A 20 ft container substation of up to 9.5 t hangs from the crane by four upper corner fittings. Design the one for two diagonally opposite corners; the other two mirror it.

Measure from its outer lower corner, x along the container, y across. ISO 1161 gives 178 × 162 × 118 high. The top slot is 124.5 (along x) × 63.5, centred at x 102.5, y 89.5. The long side has a hole 51 wide and 79.5 high at x 102.5, the end one 63.5 wide and 73 high at y 89.5, both centred at z 54.

A 100 × 100 rail butts against x = 178, a header 100 high against y = 162, and a 100 × 200 post stands below. The roof's ribs reach z = 110.

Allow 61 kN: (9.5 + 2.85 t) × 9.81 / 2, with the transformer counted twice for the jerk and two corners carrying. Outdoors, −25 to +50 °C. We need 240 a year.

The fitting has to be a thick, hollow block with three openings, and rails, header and post must be welded to it. I cast it in steel in a sand mould. At 240 a year, plus as many of the other hand, a pattern is worth having, while milling the room out of solid would waste most of the block.

One core forms the room and all three openings. The mould parts at z = 54, through the middle of both side holes, so the core can rest there. The outside tapers by 1° each way from that line.

The top is 28.5 thick, because the lifting gear pulls on it. If it bears on only 50 mm along each side of the slot, the shear is 61,000 / (2 × 50 × 28.5) = 21 MPa. The outer walls are 20, the inner ones 12 and the floor 14.

The two faces that meet rail and header are cast 5 over size and milled, so that both butt squarely. The top stands 8 above the roof's ribs, which keeps lifting gear off the sheet.

The part in CadQuery (millimetres):

```python
"""Top corner A. ISO 1161 top corner fitting, from its outer corner."""

import cadquery as cq

LENGTH = 6058
WIDTH = 2438
BASE_H = 140
CORNER_L, CORNER_W, CORNER_H = 178, 162, 118  # ISO 1161
SLOT_L, SLOT_W = 124.5, 63.5  # ISO 1161 twist-lock slot
SLOT_X, SLOT_Y = (LENGTH - 5853) / 2, (WIDTH - 2259) / 2
TOP_PARTING = 54
SAND_DRAFT = 1
SAND_STOCK = 5
SLOT_T = 28.5


def block(xs, ys, zs):
    size = [b - a for a, b in (xs, ys, zs)]
    return cq.Workplane("XY", origin=(xs[0], ys[0], zs[0])).box(*size, centered=False)


def drafted(sketch, x, y, low, parting, high):
    """A cast block that narrows both ways from its parting."""
    plane = cq.Workplane("XY", origin=(x, y, parting))
    lower = plane.placeSketch(sketch).extrude(low - parting, taper=SAND_DRAFT)
    upper = (
        cq.Workplane("XY", origin=(x, y, parting))
        .placeSketch(sketch)
        .extrude(high - parting, taper=SAND_DRAFT)
    )
    return lower.union(upper)


def rounded_box(xs, ys, zs, radius):
    return block(xs, ys, zs).edges().fillet(radius)


def corner_block(parting, high, radius):
    """As cast, with stock on the two faces that the rails butt against."""
    long, wide = CORNER_L + SAND_STOCK, CORNER_W + SAND_STOCK
    profile = cq.Sketch().rect(long, wide).vertices().fillet(8).reset()
    return (
        drafted(profile, long / 2, wide / 2, 0, parting, high)
        .faces("<Z or >Z")
        .edges()
        .fillet(radius)
    )


def top_corner_core(prints=0):
    """The room inside and its three apertures, which reach so far outside."""
    room = rounded_box((20, CORNER_L - 12), (20, CORNER_W - 12), (14, CORNER_H - SLOT_T), 10)
    top = (
        cq.Workplane("XY", origin=(SLOT_X, SLOT_Y, TOP_PARTING))
        .slot2D(SLOT_L, SLOT_W)
        .extrude(CORNER_H + prints - TOP_PARTING)
    )
    side = (
        cq.Workplane("XZ", origin=(SLOT_X, -prints, TOP_PARTING))
        .slot2D(79.5, 51, 90)
        .extrude(-(36 + prints))
    )
    end = (
        cq.Workplane("YZ", origin=(-prints, SLOT_Y, TOP_PARTING))
        .slot2D(73, SLOT_W, 90)
        .extrude(34 + prints)
    )
    return room.union(top).union(side).union(end)


def top_corner_block():
    return corner_block(TOP_PARTING, CORNER_H, 5)


outside = top_corner_block()
core = top_corner_core()

result = outside.cut(core).intersect(block((-1, CORNER_L), (-1, CORNER_W), (-1, BASE_H + 1)))
```
